One piece must hold a quadcopter rotor's motor and bearings and close the pod they sit in. Datum: rotor axis at the pod's rim; x outward, z up, mm.

- Pod: radius 13, drawn inboard to a flat end at x -17.5. That end is open above z -5.3, 8.7 wide, for this piece to close.
- Motor: 8.5 x 20, shaft down, axis at x -11.56, z -12.3 to 7.7. Two 0.8 leads leave its top. It needs cooling air.
- Two bushes, 4 outside, 3 long: outer faces at z -10.15 and 4.3.
- Screw posts in the pod: (-11.3, ±6.9), tops at z -7, for 1.4 screws.
- A removable guard enters from outside below the rim. Its two prongs, 6.9 apart inside, have 0.85 barbs that hook at x -2. Its legs lie at y ±6.2 to ±8.6, with a rebate along their inner top edges.
- Propeller: blades at z 12 and above; its sleeve, 5.7 across, reaches down to z 6.8.

Loads: 15 N down by hand, 0.7 N thrust. 400,000 a year.

Gear centres matter most, so the motor's seat and the lower bush's seat are formed in one ABS moulding by the same side of the mould.

The motor stands in a tower that ends 9.8 mm above the rim, clear of the propeller. Four narrow ribs, and a short slotted band above them, grip the can at 8.42 mm, a squeeze of 0.08 mm. They take up tolerance with less force than a full bore would. A sleeve continues the seat below the rim. Four slots, 2.4 mm wide, open the tower's top for air, and two corner channels lead the wires down.

The bushes press into seats 0.03 mm under size, each against a shoulder: one in the lower end of a 6.4 mm tube, the other in a boss on top of the cap.

Square shoulders on the tube give the guard's barbs their hold. Walls on either side guide its legs, and small keys fit their rebates, so a guard that is upside down won't enter. Two bosses reach down to the screw posts.

The model, in build123d:

```python
"""Pod cap. The rotor axis is at x = y = 0, and z = 0 lies 28 mm below the pod's rim."""

import functools
import math
from build123d import *

THIN = 1.0  # pods, ribs and small housings
DRAFT = 0.7  # degrees, on ribs, bosses and pins
SLOPE = math.tan(math.radians(DRAFT))
STEEP = math.tan(math.radians(1.2))  # on long slim pins
UP = (Align.CENTER, Align.CENTER, Align.MIN)
SMALL_PILOT = 1.1
SMALL_BOSS = 3.1
ARM_HALF = 4.2
ARM_RIM = 22.7
POD_R = 13
POD_END = -17.5
POD_END_HALF = 7.7
POD_RIM = 28
CAP_TOP, SPINE_TOP, BOSS_TOP, TOWER_TOP = 29.6, 31.4, 32, 37.8
TOWER_HALF, TOWER_SLOT = 5.3, 2.4  # a little wide, for a wall round the motor that fills
CAP_SCREWS, CAP_SEAT = [(-11.3, 6.9), (-11.3, -6.9)], 21
PLINTH = [(-15.8, -6.1, 1.5), (-9.5, -6.1, 4), (0, -2.8, 0), (0, 2.8, 0), (-9.5, 6.1, 4), (-15.8, 6.1, 1.5)]  # from round the tower to the shaft's boss
MODULE = 0.4
PINION_TEETH = 9
GEAR_TEETH = 48
PINION_SHIFT = 0.4
CENTRES = MODULE * ((PINION_TEETH + GEAR_TEETH) / 2 + PINION_SHIFT)
MOTOR_D = 8.5
MOTOR_L = 20
MOTOR_Z = 15.7
GEAR_HUB_TOP = 17.7
BUSH_D = 4
BUSH_H = 3
BUSH_PROUD = 0.3
END_FLOAT = 0.15
BUSH_GRIP = 0.03
TUBE_D, TUBE_BOTTOM = 6.4, GEAR_HUB_TOP + END_FLOAT + BUSH_PROUD
LEAD_WAY = 3.3
CATCH_X = -2
CATCH_HALF = 3.35
LEG_INNER = 6.2
LEG_OUTER = 8.6
KEY_Y, KEY_Z = 7.2, 26.3  # the rebate along the tops of the guard's legs, without which they don't pass the cap's keys
GUARD_PLAY = 0.1


def oblong(x0, x1, y0, y1, r=0):
    (x0, x1), (y0, y1) = sorted((x0, x1)), sorted((y0, y1))
    return [(x0, y0, r), (x1, y0, r), (x1, y1, r), (x0, y1, r)]


def outline(corners, z, inset=0):
    """The closed line through corners (x, y, radius), anticlockwise, at height z and moved inward by inset."""
    points, ends, edges = [Vector(x, y, z) for x, y, _ in corners], [], []
    for k, point in enumerate(points):
        a, b = (point - points[k - 1]).normalized(), (points[(k + 1) % len(points)] - point).normalized()
        turn = math.atan2(a.cross(b).Z, a.dot(b))
        inward = Vector(0, 0, 1).cross(a + b).normalized()
        point += inward * (inset / math.cos(turn / 2))
        radius = corners[k][2] and max(corners[k][2] - math.copysign(1, turn) * inset, 0.3)
        run = radius * abs(math.tan(turn / 2))
        ends.append((point - a * run, point + inward * math.copysign(radius / math.cos(turn / 2) - radius, turn), point + b * run))
    for k, (start, middle, end) in enumerate(ends):
        if corners[k][2]:
            edges.append(Edge.make_three_point_arc(start, middle, end))
        edges.append(Edge.make_line(end, ends[(k + 1) % len(ends)][0]))
    return Wire(edges)


def stack(corners, *levels):
    """A loft of one outline through levels (z, inset): draft and chamfers in one feature."""
    return Solid.make_loft([outline(corners, z, inset) for z, inset in levels], ruled=True)


def rib(corners, root, tip):
    """A drafted rib or pocket that has its outline at the tip and grows toward the root."""
    return stack(corners, (root, -SLOPE * abs(tip - root)), (tip, 0))


def pin(x, y, d, root, tip, slope=SLOPE):
    """A drafted boss or core pin, d across at its tip."""
    length = abs(tip - root)
    return Solid.make_cone(d / 2 + slope * length, d / 2, length, Plane((x, y, root), z_dir=(0, 0, tip - root)))


def rod(x, y, d, z0, z1):
    return Solid.make_cylinder(d / 2, abs(z1 - z0), Plane((x, y, min(z0, z1))))


def pilot(x, y, d, mouth, end, drafted=False):
    """A screw's pilot hole or a seat, with its lead-in."""
    hole = pin(x, y, d - 2 * STEEP * (abs(end - mouth) - 2.5), mouth, end, STEEP) if drafted else rod(x, y, d, mouth, end)
    return hole + Solid.make_cone(d / 2 + 0.15, d / 2, 0.3, Plane((x, y, mouth), z_dir=(0, 0, end - mouth)))


def pod_outline(z, inset=0):
    """A circle about the rotor, drawn out to a flat end behind the motor."""
    turn = math.atan2(POD_END_HALF, POD_END) - math.acos(POD_R / math.hypot(POD_END, POD_END_HALF))
    nose = POD_R + 0.01
    corner_y = (POD_R - nose * math.cos(turn)) / math.sin(turn)
    straight = outline([(POD_END, POD_END_HALF, 1.6), (POD_END, -POD_END_HALF, 1.6), (nose, -corner_y, 0), (nose, corner_y, 0)], z, inset).edges()
    a, flat, b = straight[:3]
    r = POD_R - inset
    left, right = (Vector(r * math.cos(turn), side * r * math.sin(turn), z) for side in (1, -1))
    return Wire([a, flat, b, Edge.make_line(b @ 1, right), Edge.make_three_point_arc(right, (r, 0, z), left), Edge.make_line(left, a @ 0)])


def pod_form(*levels):
    return Solid.make_loft([pod_outline(z, inset) for z, inset in levels], ruled=True)


def motor_room():
    """The motor's seat in the tower, with the ways for its leads."""
    top = MOTOR_Z + MOTOR_L
    with BuildPart() as room:
        add(pin(-CENTRES, 0, MOTOR_D + 0.02, CAP_SEAT + 0.3, top - 2.5, 1.3 * SLOPE))
        with Locations((-CENTRES, 0, CAP_SEAT)), PolarLocations(0, 2, angular_range=180):  # leaves four ribs that grip the can
            Box(2 * MOTOR_D, 0.9, MOTOR_L, align=UP, mode=Mode.SUBTRACT)
        add(pilot(-CENTRES, 0, MOTOR_D - 0.08, CAP_SEAT + 0.3, top))
        add(pin(-CENTRES, 0, MOTOR_D - 2, top, TOWER_TOP - THIN))
        for side in (1, -1):
            add(pin(-CENTRES - LEAD_WAY, side * LEAD_WAY, 1.5, CAP_SEAT, top + 0.3))
            add(Location((-CENTRES, 0, 0), (0, 0, side * 135)) * rib(oblong(2, 4.8, -0.6, 0.6), top - 1, TOWER_TOP - THIN))
    return room.part


@functools.cache
def make_pod_cap():
    x0, x1 = -CENTRES - TOWER_HALF, -CENTRES + TOWER_HALF
    tower = [(x0, -TOWER_HALF, 2), (x1, -TOWER_HALF, 3.6), (x1, TOWER_HALF, 3.6), (x0, TOWER_HALF, 2)]
    with BuildPart() as cap:
        add(pod_form((POD_RIM, 0.3), (POD_RIM + 0.7, 0.4), (POD_RIM + 1.15, 1), (CAP_TOP - 0.15, 2.6), (CAP_TOP, 5)))
        add(pod_form((POD_RIM, 3), (POD_RIM + 0.4, 4)), mode=Mode.SUBTRACT)
        add(stack(tower, (POD_RIM, 0), (TOWER_TOP - 1.9, 0.2), (TOWER_TOP - 0.7, 0.65), (TOWER_TOP, 1.5)))
        add(stack(PLINTH, (CAP_TOP - 0.9, 0), (SPINE_TOP - 0.4, 0.1), (SPINE_TOP, 0.5)))
        with BuildSketch(Plane.XZ):
            Polygon((0, CAP_TOP - 0.4), (3.7, CAP_TOP - 0.4), (3.6, BOSS_TOP - 0.6), (3, BOSS_TOP), (0, BOSS_TOP), align=None)
        revolve(axis=Axis.Z)
        add(rib(oblong(POD_END + 0.35, POD_END + 1.25, -ARM_HALF, ARM_HALF), POD_RIM + 0.1, ARM_RIM + 0.05))
        # Bearing tube with the guard's catch, a sleeve all round the motor, webs and screw bosses
        under = POD_RIM + 0.6
        add(pin(0, 0, TUBE_D, under, TUBE_BOTTOM))
        add(rib(oblong(CATCH_X, 0, -CATCH_HALF, CATCH_HALF), under, ARM_RIM))
        add(rib(oblong(POD_END + 1.2, -CENTRES - 1, -TOWER_HALF, TOWER_HALF, 0.5), POD_RIM + 0.3, ARM_RIM + 0.1))
        add(pin(-CENTRES, 0, MOTOR_D + 2.4, under, CAP_SEAT + 0.3) & rib(oblong(-CENTRES - 1.6, 0, -7, 7), under, CAP_SEAT))
        add(rib(oblong(-CENTRES + 4, -2.5, -0.5, 0.5), under, CAP_SEAT + 0.5))
        for x, y in CAP_SCREWS:
            add(pin(x, y, SMALL_BOSS, under, CAP_SEAT))
            add(rib(oblong(x - 1, x + 1, y * 0.65, y), under, CAP_SEAT + 0.5))
            add(pilot(x, y, SMALL_PILOT, CAP_SEAT, CAP_SEAT + 6), mode=Mode.SUBTRACT)
        # Walls either side of the guard's legs, and keys that turn away a guard that is upside down
        inner, outer = LEG_INNER - GUARD_PLAY, LEG_OUTER + GUARD_PLAY
        guides = [rib([(-10.5, 4.6, 0), (-7.7, 3.2, 0), (-6.2, inner - 0.6, 0), (-6.7, inner, 0), (-10.5, inner, 0)], under, ARM_RIM + 0.2),
                  rib([(-7, outer, 0), (5.2, outer, 0), (6, outer + 0.4, 0), (6, outer + THIN, 0), (-7, outer + THIN, 0)], under - 0.2, ARM_RIM + 0.2),
                  rib(oblong(3.5, 5.5, inner - 0.1, KEY_Y - 0.15), under, KEY_Z + 0.15)]
        add([*guides, *(guide.mirror(Plane.XZ) for guide in guides)])
        add(motor_room(), mode=Mode.SUBTRACT)
        seat = BUSH_H - BUSH_PROUD
        add([pilot(0, 0, BUSH_D - BUSH_GRIP, BOSS_TOP, BOSS_TOP - seat), pilot(0, 0, BUSH_D - BUSH_GRIP, TUBE_BOTTOM, TUBE_BOTTOM + seat), pin(0, 0, 3, TUBE_BOTTOM, BOSS_TOP)], mode=Mode.SUBTRACT)
        slot = rib(oblong(2.6, TOWER_HALF + 0.3, -TOWER_SLOT / 2, TOWER_SLOT / 2), TOWER_TOP + 1, SPINE_TOP + 0.3)
        add([Location((-CENTRES, 0, 0), (0, 0, angle)) * slot for angle in (0, 90, 180, 270)], mode=Mode.SUBTRACT)
    return cap.part


result = make_pod_cap()
```
